The operator of a cutting machine works its hand controls on a sloping desk, and this part carries them. The desk is a sheet-steel face 380 mm wide and 189 mm deep, with an opening of 320 x 126 mm. From the opening's centre, M4 nuts lie 169 mm to each side and 71 mm up and down the slope. The controls are two rotary selectors (22 mm thread, 32 mm head, 30 x 40 mm body below), three toggle switches (12 mm thread, 19 x 29 mm body), one push button (12 mm thread, 16 mm square body) and two lamps (8 mm thread, 11 mm square body). They must be usable in gloves and come out together for wiring. Expect hand pressure and dust. 60 a year.

A separate plate lets all eight controls be fitted and wired on the bench, then lowered through the opening as one unit. It is 2 mm 5052 aluminium, laser-cut and anodised, so there is no paint to chip round the switches.

At 354 x 158 mm it overlaps the opening by 17 mm at the sides and 16 mm above and below. That covers the gap against dust and puts the four screws 8 mm inside its edge.

The controls stand in two rows 52 mm apart. The selectors set that distance: their 40 mm bodies keep 12 mm between them below, and their heads leave 20 mm for a gloved finger above. Both bodies still pass through the 126 mm opening.

The selectors are grouped at the left, with toggles, button and lamps to their right. The holes are 0.2 or 0.3 mm larger than the threads, so the controls fit without filing.

The part in build123d (millimetres):

```python
"""Desk plate."""

from build123d import *

UP = (0, 0, 1)
LOW = (Align.CENTER, Align.CENTER, Align.MIN)
CUT = Mode.SUBTRACT
CLEAR = {3: 3.4, 4: 4.5, 5: 5.5, 6: 6.6, 8: 9, 10: 11, 12: 13.5}


def grid(xs, ys, zs):
    """Every point with these coordinates; a plain number stands for itself."""
    xs, ys, zs = [[v] if isinstance(v, (int, float)) else v for v in (xs, ys, zs)]
    return [(x, y, z) for x in xs for y in ys for z in zs]


def both(half, middle=0):
    return (middle - half, middle + half)


DESK_PLATE, DESK_SCREWS = (354, 158, 2), grid(both(169), both(71), 0)
DESK_ROWS = (18, -34)
SELECTORS = grid(-127, DESK_ROWS, 0)
TOGGLES = grid((-44, 92), DESK_ROWS[0], 0) + grid(-5, DESK_ROWS[1], 0)
LAMPS = [(-5, DESK_ROWS[0], 0), (92, DESK_ROWS[1], 0)]
RESET = grid(-44, DESK_ROWS[1], 0)


def boss(d, points, way, length, mode=Mode.ADD):
    """A cylinder from each point along way."""
    with Locations(*[Plane(p, z_dir=way) for p in points]):
        Cylinder(d / 2, length, align=LOW, mode=mode)


def drill(d, points, way, depth):
    boss(d, points, way, depth, CUT)


with BuildPart() as plate:
    with BuildSketch():
        RectangleRounded(*DESK_PLATE[:2], 3)
    extrude(amount=DESK_PLATE[2])
    for d, points in ((CLEAR[4], DESK_SCREWS), (22.3, SELECTORS), (12.2, TOGGLES + RESET), (8.2, LAMPS)):
        drill(d, points, UP, DESK_PLATE[2])

result = plate.part
```
